A twin wheel of a combat robot hangs between two legs under a swivelling disc. Design the leg; the same one serves both sides. Eight are needed a year.

Datum: the axle's centre, midway between the wheels; y along the axle, z up.

- The axle is an M14 screw that clamps the leg against a 22 mm sleeve end at y = 52. It must move 1.5 mm up and down to tension a chain.
- The tyres are 150 mm across and reach y = 45.
- The disc's flat underside is at z = 122. It has M6 threads, 13 deep, at y = 22, 8.5 mm each side of the axle's plane. A chain slot occupies y = 0 to 11.
- A fixed plate lies above z = 125, beyond 47 mm from the swivel axis.
- Worst load on the pair of legs: 736 N upwards and 589 N sideways at the floor.
- Debris strikes the legs.

Each leg must stand outside the tyre and still reach screws only 22 mm from the middle. One strip with two bends does both, so I cut it from 6 mm mild steel by laser and bend it.

The strip is 32 mm wide. It runs straight to z = 77, just above the tyre, then leans 12° in towards the screws. The top turns inwards as a flat foot that ends at the chain slot's edge. Two 6.6 mm holes take the screws.

The axle hole is a slot, 14.2 mm wide with 3 mm of travel. With both ends clamped, side load bends each leg with 295 N × 61 mm = 18 N m. That is 168 MPa beside the slot, against a yield of 235 MPa. The row of screw holes also takes the tipping wheel's pull and comes near yield, so it needs a test. Steel also dents where thin aluminium might crack.

The part in OpenSCAD (millimetres):

```openscad
// Fork leg. The origin lies on the axle at the leg's inner face; z points away from the wheels, y up.

$fn = 96;
eps = 0.01;

THIN_PLATE = 6;
CLEAR_6 = 6.6;
CLEAR_14 = 14.2;
FOOT_TOP = 210;
SWIVEL_B = 10;
SWIVEL_SEAT = 8;
SWIVEL_FLOAT = 1;
SWIVEL_Z = FOOT_TOP - SWIVEL_SEAT;
LOW_HUB_L = 16.5;
SHOULDER_H = 0.5;
ROPE_DISC_Z = SWIVEL_Z + SWIVEL_B + SWIVEL_FLOAT + SHOULDER_H;
WHEEL_D = 150;
AXLE_Z = WHEEL_D / 2;
LEG_W = 32;
LEG_IN = 52;
LEG_BELOW = 23;
LEG_KNEE = 152;
LEG_LEAN = 12;
LEG_END = 11;
LEG_BEND_R = 6;
LEG_TOP = ROPE_DISC_Z - LOW_HUB_L;
LEG_SCREW_X = 8.5;
LEG_SCREW_Y = 22;
AXLE_SET = 1.5;  // up and down in the legs' slots, to tension the chain

t = THIN_PLATE;
knee = LEG_KNEE - AXLE_Z;
top = LEG_TOP - AXLE_Z;

// The space under the bent plate, run on past both of the plate's ends.
module inside() {
    inner_top = top - t;
    past = 20;
    low = LEG_END - LEG_IN - past;
    polygon([
        [-LEG_BELOW - past, low],
        [-LEG_BELOW - past, 0],
        [knee, 0],
        [inner_top, (knee - inner_top) * tan(LEG_LEAN)],
        [inner_top, low]
    ]);
}

// The plate seen from the side: x is the leg's y, y is its z.
module side() {
    intersection() {
        difference() {
            offset(r = LEG_BEND_R + t) offset(delta = -LEG_BEND_R) inside();
            offset(r = LEG_BEND_R) offset(delta = -LEG_BEND_R) inside();
        }
        // square ends
        translate([-LEG_BELOW, LEG_END - LEG_IN])
            square([LEG_BELOW + top + 1, LEG_IN - LEG_END + t + 1]);
    }
}

difference() {
    rotate([90, 0, 90])
        linear_extrude(LEG_W, center = true)
            side();

    // axle slot
    hull()
        for (i = [-1, 1])
            translate([0, i * AXLE_SET, -eps])
                cylinder(d = CLEAR_14, h = t + 2 * eps);

    // screw holes in the top flange
    for (i = [-1, 1])
        translate([i * LEG_SCREW_X, top + eps, LEG_SCREW_Y - LEG_IN])
            rotate([90, 0, 0])
                cylinder(d = CLEAR_6, h = t + 2 * eps);
}
```
